On top of a servo motor, this part holds four forked contacts in position and guides the power plug onto them. Taking its underside as datum, it rests on a circuit board's edge; hot resin is later moulded round it up to 1.4 mm, and the plug reaches down to that level from 4.4 mm. The contacts' blades are 0.5 x 3.5 mm and end at 3.6 mm, in two rows 6.3 mm apart with four blades at 3.1 mm pitch. The plug's skirt fits round 14.6 x 13.6 mm, and its two tongues need openings of 12.8 x 4.3 mm. Its keys, on the rear of both tongues, need slots 1.1 mm wide, 3.1 mm either side of the middle. It insulates 230 V beside a winding at 130 C; 50,000 are needed yearly.

Soldering, hot resin and then 130 C in service rule out ordinary plastics. PPS-GF40 stays stiff through all three. I injection-mould it round the contacts, which fixes the blades' spacing better than pushing them in afterwards.

The floor is 1.4 mm thick, level with the resin that will surround it, and grips every blade on all sides. Above it are two wells, 3 mm deep, with a 2 mm wall between them. The blades end 0.8 mm below the rim, so the plug is guided before it touches metal, and a knock lands on plastic.

Slots for the plug's keys run 1.1 mm into the middle wall and right through the rear one. As they lie only behind the wells, the plug can't go in reversed. Two corners at the front are chamfered by 0.8 mm. Walls have 0.6 degrees of draft.

CAD program (CadQuery, mm):

```python
"""Power socket."""

import cadquery as cq

RING_TAB = (-5.7, 31.1)
PAD_Y = 32.5
SHROUD_W, SHROUD_L, SHROUD_Y, SHROUD_CHAMFER = 14.6, 13.6, 35.5, 0.8
WELL_W, WELL_L, WELL_KEY = 12.8, 4.3, 1.1
ROW_PITCH = 6.3
BLADE_PITCH = 3.1
BLADE_W = 3.5
BLADE_T = 0.5
MOULD_DRAFT = 0.6


def make_power_socket():
    """The shroud round the blades. Origin: the middle of its underside, which rests on the board's tab; y points forward."""
    high, floor = SHROUD_Y - RING_TAB[1], PAD_Y - RING_TAB[1]
    x, y = SHROUD_W / 2, SHROUD_L / 2
    shroud = [
        (-x, -y),
        (x, -y),
        (x, y - SHROUD_CHAMFER),
        (x - SHROUD_CHAMFER, y),
        (-x + SHROUD_CHAMFER, y),
        (-x, y - SHROUD_CHAMFER),
    ]
    part = cq.Workplane("XY").polyline(shroud).close().extrude(high, taper=MOULD_DRAFT)
    top = cq.Workplane("XY", origin=(0, 0, high))
    part = (
        part.copyWorkplane(top)
        .pushPoints([(0, -ROW_PITCH / 2), (0, ROW_PITCH / 2)])
        .rect(WELL_W, WELL_L)
        .cutBlind(floor - high, taper=MOULD_DRAFT)
    )
    # the plug's key slots: into the middle wall, and through the rear one
    for y, depth in (((ROW_PITCH - WELL_L) / 2, WELL_KEY), (-(ROW_PITCH + WELL_L) / 2, 2 * WELL_KEY)):
        part = (
            part.copyWorkplane(top)
            .pushPoints([(BLADE_PITCH, y), (-BLADE_PITCH, y)])
            .rect(WELL_KEY, 2 * depth)
            .cutBlind(floor - high)
        )
    return (
        part.copyWorkplane(cq.Workplane("XY"))
        .rarray(BLADE_PITCH, ROW_PITCH, 4, 2)
        .rect(BLADE_T, BLADE_W)
        .cutBlind(floor)
    )


result = make_power_socket()
```
